This cover keeps rain and spray off the electronics of a crop-spraying drone, and comes off for service; 2,000 are needed a year. With the origin at the body's centre on the horizontal seam and the nose toward -y, the shell below has a lip 12 mm high, 2.25 mm inside an outline through (0, -186), (55, -162), (113, -129), (134, -56), (156, -38), (156, 38), (134, 56), (113, 129), (55, 162), (0, 176) and their mirror images, and takes 2.2 mm screws 7 mm above the seam at (±33, -172), (±125, ±85) and (±33, 168). Six arms leave every 60° from +x through rubber rings that need 46 mm holes centred on the seam, and a satellite receiver 50 mm across, which must work through the cover, reaches 78 mm above the seam at the centre; the only loads are wind, rotor wash and handling.

The receiver rules out metal. PC-ABS takes knocks, and injection moulding gives the faceted shape in one shot.

Walls are about 2 mm. The crown stands about 85 mm above the seam, which leaves some 5 mm over the receiver. A ridged hood, a cheek and a gill on each side and sloping shoulders break up the roof, and these folds stiffen the thin skin against rotor wash. Inside, the roof follows the same tiers, with 3 mm radii behind the creases, so that the wall stays even.

The sides lean 1.5° and the mould opens straight up. The front face of each gill, about 6 mm high, leans back 1.5° too, inside and out, which is under 0.2 mm over its height: upright, it would drag in the mould. Each arm hole is a half circle open at the seam, so the canopy lifts off without disturbing the arms. The rim has a 0.5 mm lead-in and then clears the lip by 0.25 mm.

The eight 2.6 mm screw holes lie across the mould's draw. Drilling them in a jig is simpler than eight slides. Paint finishes the outside.

CAD program (build123d, mm):

```python
"""Canopy."""

import functools
import math
from collections import namedtuple
from build123d import *

ARM_ANGLES = [60 * k for k in range(6)]
PITCHES = {3: 0.5, 4: 0.7, 5: 0.8}  # ISO 261 coarse threads
NOSE_Y, TAIL_Y = -186, 176
SIDE_FACE_R, SIDE_FACE_HALF = 156, 38
CORNER_FACE_R, CORNER_FACE_HALF = 168, 33
WAIST = (134, 56)
SHELL_WALL, SHELL_DRAFT = 2, 1.5
SHELL_COVE = 1.2  # where two walls meet in a hollow corner
SHELL_CORNER = 2
SHELL_CREASE = 3
ROOF_SCALE, ROOF_FOCUS = 0.986, (0, 0, -70)  # the roof's inside is its outside drawn in toward this point
HOOD = [(-195, 14, 76, 6), (-150, 44, 78, 39), (-100, 67, 79, 59), (-50, 81, 78, 71),  # y, ridge z, crease x, crease z
        (0, 85, 75, 74), (60, 80, 67, 69), (120, 62, 56, 53), (185, 28, 44, 22)]
CHEEK = [(-165, 28, 108, 15, 112), (-129, 48, 112, 30, 116), (-75, 66, 113, 45, 126),  # y, z at the hood, edge x, edge z, foot x
         (-20, 77, 112, 56, 132), (25, 79, 108, 59, 132)]
CHEEK_ROOT_X, CHEEK_FROM, CHEEK_DROP = 68, 72, 18
CHEEK_END = Plane(origin=(112, -18, 56), z_dir=(0.55, 0.6, 0.58))
GILL = [(-40, 68, 128, 46), (10, 68, 119, 56), (70, 62, 96, 53), (120, 48, 76, 43), (150, 30, 64, 28)]  # y, z at the middle, edge x, edge z
GILL_FRONT = 1.5  # so much further back the gill begins inside, for its front wall
SHOULDER = [(-195, 0, 0), (-129, 34, 24), (-56, 62, 31), (-36, 64, 34), (40, 63, 34), (125, 43, 29), (185, 24, 18)]  # y, z at the middle, z at the rim
CANOPY_SCREW_Z, CANOPY_SCREW_D = 7, 2.2
PORT_D = 46
LEAD_IN = 0.5
Bore = namedtuple("Bore", "at way d depth thread", defaults=[0])  # thread: how deep it is tapped; d is then the thread's size
UP = (0, 0, 1)
CUT = Mode.SUBTRACT


def tan(angle):
    return math.tan(math.radians(angle))


def polar(angle, along, across=0):
    c, s = math.cos(math.radians(angle)), math.sin(math.radians(angle))
    return along * c - across * s, along * s + across * c


def both_sides(half):
    """A closed outline from its half on +x."""
    return [*half, *[(-x, y) for x, y in reversed(half) if x]]


def inset(points, by):
    """An anticlockwise outline with every side moved inward."""
    corners = [Vector(*p) for p in points]
    normals = [Vector(UP).cross(b - a).normalized() for a, b in zip(corners, corners[1:] + corners[:1])]
    moved = [p + (m + n) * (by / (1 + m.dot(n))) for p, m, n in zip(corners, normals[-1:] + normals, normals)]
    return [(p.X, p.Y) for p in moved]


def even_rows(rows, count):
    """Rows at even steps: a loft through uneven ones bulges."""
    for k in range(count + 1):
        x = rows[0][0] + (rows[-1][0] - rows[0][0]) * k / count
        a, b = next(pair for pair in zip(rows, rows[1:]) if x <= pair[1][0])
        yield [u + (v - u) * (x - a[0]) / (b[0] - a[0]) for u, v in zip(a, b)]


def figure(points, plane=Plane.XY, radius=0):
    with BuildSketch(plane, mode=Mode.PRIVATE) as sketch:
        Polygon(*points, align=None)
        if radius:
            fillet(sketch.vertices(), radius)
    return sketch.sketch


def round_z(profile, mode=Mode.ADD):
    """Revolves (diameter, z) points."""
    revolve(figure([(d / 2, z) for d, z in profile], Plane.XZ), Axis.Z, mode=mode)


def seat(bore):
    """Where a screw's head bears at the mouth of a hole."""
    return Plane(bore.at, z_dir=-Vector(bore.way)).location


@functools.cache
def drilled_room(d, depth, thread):
    pilot = d - PITCHES[d] if thread else d
    tapped = [(d, -thread), (pilot, -thread)] if thread else []
    with BuildPart() as part:
        round_z([(0, 1), (d, 1), *tapped, (pilot, -depth), (0, -depth - 0.3 * pilot)])
    return part.part


def drill(bores):
    for size in dict.fromkeys(bore[2:] for bore in bores):
        with Locations(*[seat(bore) for bore in bores if bore[2:] == size]):
            add(drilled_room(*size), mode=CUT)


PLAN = both_sides([(0, NOSE_Y), polar(-60, CORNER_FACE_R, -CORNER_FACE_HALF), polar(-60, CORNER_FACE_R, CORNER_FACE_HALF),
                   (WAIST[0], -WAIST[1]), (SIDE_FACE_R, -SIDE_FACE_HALF), (SIDE_FACE_R, SIDE_FACE_HALF), WAIST,
                   polar(60, CORNER_FACE_R, -CORNER_FACE_HALF), polar(60, CORNER_FACE_R, CORNER_FACE_HALF), (0, TAIL_Y)])
PORT_RS = [CORNER_FACE_R if angle % 180 else SIDE_FACE_R for angle in ARM_ANGLES]
PORTS = [Plane(polar(angle, r), x_dir=polar(angle, 0, 1), z_dir=polar(angle, 1)) for angle, r in zip(ARM_ANGLES, PORT_RS)]


def screw_seat(start, end, share):
    """A plane on the canopy's wall, between two corners of the plan, facing out."""
    a, b = Vector(*PLAN[start]), Vector(*PLAN[end])
    out = (b - a).cross(Vector(UP)).normalized() * (1 if end > start else -1)
    at = a + (b - a) * share - out * (CANOPY_SCREW_Z * tan(SHELL_DRAFT)) + Vector(0, 0, CANOPY_SCREW_Z)
    return Plane(at, z_dir=out + Vector(0, 0, tan(SHELL_DRAFT)))


CANOPY_SEATS = [screw_seat(side * a, side * b, 0.6) for side in (1, -1) for a, b in ((0, 1), (2, 3), (7, 6), (9, 8))]
CANOPY_BORES = [Bore(s.origin, -s.z_dir, CANOPY_SCREW_D + 0.4, 4) for s in CANOPY_SEATS]


def plan_solid(levels, radius=0):
    """A solid through insets of the plan; the radius rounds its upright corners."""
    with BuildPart() as part:
        loft([figure(inset(PLAN, by), Plane.XY.offset(z)) for z, by in levels], ruled=True)
        if radius:
            fillet(part.edges().filter_by(Plane.XY, reverse=True), radius)
    return part.part


def hood_section(y, ridge, x, z, smooth=False):
    crown = (ridge + z) / 2 + 0.15 * (ridge - z)
    top = [(-x, z), (-x / 2, crown), (0, ridge), (x / 2, crown), (x, z)]
    with BuildSketch(Plane.XZ.offset(-y), mode=Mode.PRIVATE) as sketch:
        with BuildLine():
            if smooth:
                Spline(*top)
            else:
                ThreePointArc(*top[:3])
                ThreePointArc(*top[2:])
            Polyline((x, z), (x + 16, z - 20), (x + 20, -30), (-x - 20, -30), (-x - 16, z - 20), (-x, z))
        make_face()
    return sketch.sketch


def shoulder_section(y, top, rim):
    return figure(both_sides([(160, -25), (160, rim), (0, top)]), Plane.XZ.offset(-y))


def gill_section(y, top, x, z, radius=0):
    return figure(both_sides([(x + 18, -15), (x + 14, z - 18), (x, z), (50, top)]), Plane.XZ.offset(-y), radius)


def gill_front(back=0):
    """The plane of the gills' front faces, which lean back for draft from a line under the shoulders."""
    return Plane(origin=(0, GILL[0][0] + back, 30), z_dir=(0, 1, -tan(SHELL_DRAFT)))


def cheek(radius=0):
    with BuildPart() as part:
        loft([figure([(CHEEK_ROOT_X, -20), (foot + 6, -20), (foot, z - CHEEK_DROP), (x, z), (CHEEK_ROOT_X, top - 3)], Plane.XZ.offset(-y))
              for y, top, x, z, foot in CHEEK])
        split(bisect_by=CHEEK_END, keep=Keep.BOTTOM)
        split(bisect_by=Plane.YZ.offset(CHEEK_FROM))
        if radius:
            fillet(part.edges().sort_by_distance(CHEEK_END.origin)[:3], radius)
    return part.part


def canopy_walls(wall=0, radius=0):
    return plan_solid([(z, wall + z * tan(SHELL_DRAFT)) for z in (-wall, 100)], radius)


def hollow_corners(solid):
    """The edges at which two faces meet in a notch."""
    seen, found = {}, []
    for face in solid.faces():
        for edge in face.edges():
            normal = face.normal_at(edge @ 0.5)
            if seen.setdefault(edge, normal).cross(normal).dot(edge % 0.5) > 0.2:
                found.append(edge)
    return found


@functools.cache
def canopy_form():
    """Four tiers like plate armour: the ridged hood, a cheek and a gill on each side, and the shoulders."""
    side, walls = cheek(), canopy_walls()
    with BuildPart() as gill:
        loft([gill_section(*row) for row in GILL], ruled=True)
        split(bisect_by=gill_front())
    with BuildPart() as part:
        loft([shoulder_section(*row) for row in SHOULDER], ruled=True)
        add(gill.part)
        loft([hood_section(*row) for row in HOOD])
        add(side)
        mirror(side, Plane.YZ)
        add(walls, mode=Mode.INTERSECT)
        fillet(hollow_corners(part.part), SHELL_COVE)
    return part.part


@functools.cache
def canopy_room():
    """The same tiers from inside, rounded behind every crease, with a lead-in for the lower shell's lip"""
    side, walls = cheek(SHELL_CREASE), canopy_walls(SHELL_WALL, SHELL_CORNER)
    mouth = plan_solid([(z, SHELL_WALL - LEAD_IN + z) for z in (-LEAD_IN, 3 * LEAD_IN)], SHELL_CORNER)
    with BuildPart() as hood:
        loft([hood_section(*row, smooth=True) for row in HOOD])
        fillet(hood.edges().sort_by(Axis.Z)[-2:], SHELL_CREASE)
    with BuildPart() as gill:
        loft([gill_section(*row, SHELL_CREASE) for row in GILL], ruled=True)
        split(bisect_by=gill_front(GILL_FRONT))
        fillet(gill.faces().sort_by(Axis.Y)[0].edges(), SHELL_COVE)
    with BuildPart() as part:
        loft([shoulder_section(*row) for row in even_rows(SHOULDER, 60)])
        add(hood.part)
        fillet([edge for edge in part.edges(Select.NEW) if edge.center().Z > 20], SHELL_CREASE)
        add(side)
        mirror(side, Plane.YZ)
        add(gill.part)
        scale(by=ROOF_SCALE, about=ROOF_FOCUS)
        add(walls, mode=Mode.INTERSECT)
        fillet(part.edges(Select.NEW), SHELL_COVE)
        add(mouth)
    return part.part


def arm_ports():
    with Locations(*PORTS):
        Cylinder(PORT_D / 2, 20, mode=CUT)


outside, room = canopy_form(), canopy_room()
with BuildPart() as part:
    add(outside)
    add(room, mode=CUT)
    arm_ports()
    drill(CANOPY_BORES)

result = part.part
```
